The robot's arms are fixed, hollow nylon mouldings with a 3 mm wall, about 70 mm across at the shoulder. Each needs a core there that ties it to the frame. Quantity: 240 a year.

Datum is the frame's flat, round shoulder face, 50 mm across. Behind it, 21 mm deep, lie four M5 threads in 5 mm of steel, on a 32 mm circle, at 45 degrees to the vertical. The arm's middle is 36 mm out from the face. Its inner and outer walls each have a 50 mm hole on the shoulder's axis, and it may be cross-drilled.

A bought domed plug, made for a 50 mm tube with a 43 mm bore, closes the outer end. Its spigot is 12 mm long. The arm must come off from outside with ordinary keys.

A visitor may push the hand with 20 N, up to 400 mm from the axis.

With 8 N m to pass from thin nylon into four screws, I want support in both of the arm's walls. So the core is a cup that runs right through the arm, 72 mm long, turned from aluminium and painted.

It is 49.7 mm across, which leaves 0.15 mm for glue in the 50 mm holes. The two glued rings have about 940 mm². The load there is 8 N m/25 mm = 320 N, or 0.34 MPa. A 6 mm cross pin at the arm's middle backs up the glue and fixes the arm's angle on the core. The screws' 5.5 mm holes leave 0.25 mm of play at 16 mm from the axis, or 6 mm either way at the hand, so the arm is set by its hand before they are tightened.

The 43 mm bore takes the plug and lets a key reach the screws. They clamp a 9 mm floor: 9 + 21 + 5 makes an M5 × 35. Their holes lie at 45 degrees to the pin, so the heads pass it with 4 mm to spare. The floor also has a 16 mm hole in its middle.

The part in OpenSCAD (millimetres):

```openscad
// Arm hub.

$fn = 96;

BOND = 0.15;
ARM_X = 203;
ARM_PIN = 6;
CLEAR_5 = 5.5;  // clearance hole
SHOULDER_PAD = 167;
SHOULDER_D = 50;
SHOULDER_RING = 16;
SHOULDER_END = 239;
SHOULDER_BORE = 43;
SHOULDER_FLOOR = 9;
HUB_VENT = 16;
CHAMFER = 0.5;

length = SHOULDER_END - SHOULDER_PAD;

// A round hole along z, `reach` to either side of its place.
module hole(d, reach) {
    cylinder(d = d, h = 2 * reach, center = true);
}

// The cup, with its rims chamfered.
module cup() {
    r = SHOULDER_D / 2 - BOND;
    bore = SHOULDER_BORE / 2;
    rotate_extrude()
        polygon([
            [0, 0],
            [r - CHAMFER, 0],
            [r, CHAMFER],
            [r, length - CHAMFER],
            [r - CHAMFER, length],
            [bore + CHAMFER, length],
            [bore, length - CHAMFER],
            [bore, SHOULDER_FLOOR],
            [0, SHOULDER_FLOOR]
        ]);
}

difference() {
    cup();
    hole(HUB_VENT, length);
    for (angle = [45 : 90 : 315])
        rotate(angle)
            translate([0, -SHOULDER_RING, 0])
                hole(CLEAR_5, length);
    translate([0, 0, ARM_X - SHOULDER_PAD])
        rotate([90, 0, 0])
            hole(ARM_PIN, SHOULDER_D);
}
```
